The electronics of an outdoor test drone sit in an open-topped sheet metal box, 300 × 320 mm outside, which needs a lid that sheds rain and comes off with a hand tool. Heights count down from the box's rim. The two walls that are 300 mm apart each have two M4 nuts set into them, 10 mm down and 105 mm to either side of the middle. Cable glands on the walls reach up to 21 mm below the rim. Nothing rests on the lid. Two are needed a year.

The lid is a shallow tray turned upside down, so rain runs off its edges past the joint. Its four lips reach 18 mm below the box's rim, which takes them past the nuts and stays 3 mm above the glands.

Inside it measures 301 × 321 mm, 1 mm more than the box each way. At 300 mm, paint on both parts, about 0.08 mm on each of four faces, would leave the lid 0.3 mm too tight to slip on. At 301 mm it has 0.7 mm of play there after painting. The two lips with 4.5 mm screw holes lie beside the walls that hold the nuts, and the screws draw them in by that 0.7 mm between them, which they spring back from. The other two have 0.5 mm of play each before paint.

It is 2 mm 5052-H32, cut by laser and folded on the brake with a 2 mm inside radius. The top lies 2 mm above the rim, so the rim's square edge never meets that radius. The lips close to a 0.3 mm gap at the corners and are not welded, so the box can breathe. Above them, where the bends end, each corner of the top is left with a hole about 2 mm square, which would let rain in under the lid. After painting, these four holes are filled with neutral-cure silicone sealant, which doesn't corrode aluminium. It sets with the lid off the box, so that it doesn't glue the two together. Paint protects it outdoors.

The model, in OpenSCAD:

```openscad
// Box lid, the way up that it is fitted. z = 0 is the underside of its top; the box's rim is at z = -2.

$fn = 96;

SIDES = [-1, 1];
CLEAR_M4 = 4.5;  // ISO 273 medium
BOX_SIZE = [300, 320, 111];
BOX_T = 2;
LID_LIP = 18;
LID_SCREW_Y = 105;
LID_SCREW_DROP = 10;

// Inside it is 1 mm larger than the box each way, to slip on over the paint.
// Its rim is broken after folding, and its corner holes are sealed after painting.
t = BOX_T;
size = [BOX_SIZE[0] + 2 * t + 1, BOX_SIZE[1] + 2 * t + 1];
flat = [size[0] - 4 * t, size[1] - 4 * t];
lap = 1;  // how far a bend runs into the sheet at either end

// Section of a bend, from the edge of the top at x = 0 down to the wall
module bend_profile() {
    translate([0, -t])
        intersection() {
            difference() {
                circle(2 * t);
                circle(t);
            }
            square(2 * t);
        }
    translate([-lap, 0]) square([lap, t]);
    translate([t, -t - lap]) square([t, lap]);
}

// A wall with round holes [x, drop, diameter], measured from where the bend ends
module wall_of(width, height, holes = []) {
    difference() {
        translate([-width / 2, -height]) square([width, height]);
        for (h = holes)
            translate([h[0], -h[1]]) circle(d = h[2]);
    }
}

// A flange that leaves the top toward +y turned by side, at a distance
module flange(side, distance, width, holes = []) {
    rotate([0, 0, side]) translate([0, distance, 0]) {
        rotate([90, 0, 90])
            linear_extrude(width, center = true) bend_profile();
        translate([0, 2 * t, -t]) rotate([90, 0, 0])
            linear_extrude(t) wall_of(width + 2 * t - 0.4, LID_LIP, holes);
    }
}

screws = [for (s = SIDES) [s * LID_SCREW_Y, LID_SCREW_DROP, CLEAR_M4]];

// Four walls round a base. The corners stay open, so the box drains and breathes.
union() {
    translate([-flat[0] / 2, -flat[1] / 2, 0]) cube([flat[0], flat[1], t]);
    for (side = [90, 270])
        flange(side, flat[0] / 2, flat[1], screws);
    for (side = [0, 180])
        flange(side, flat[1] / 2, flat[0]);
}
```
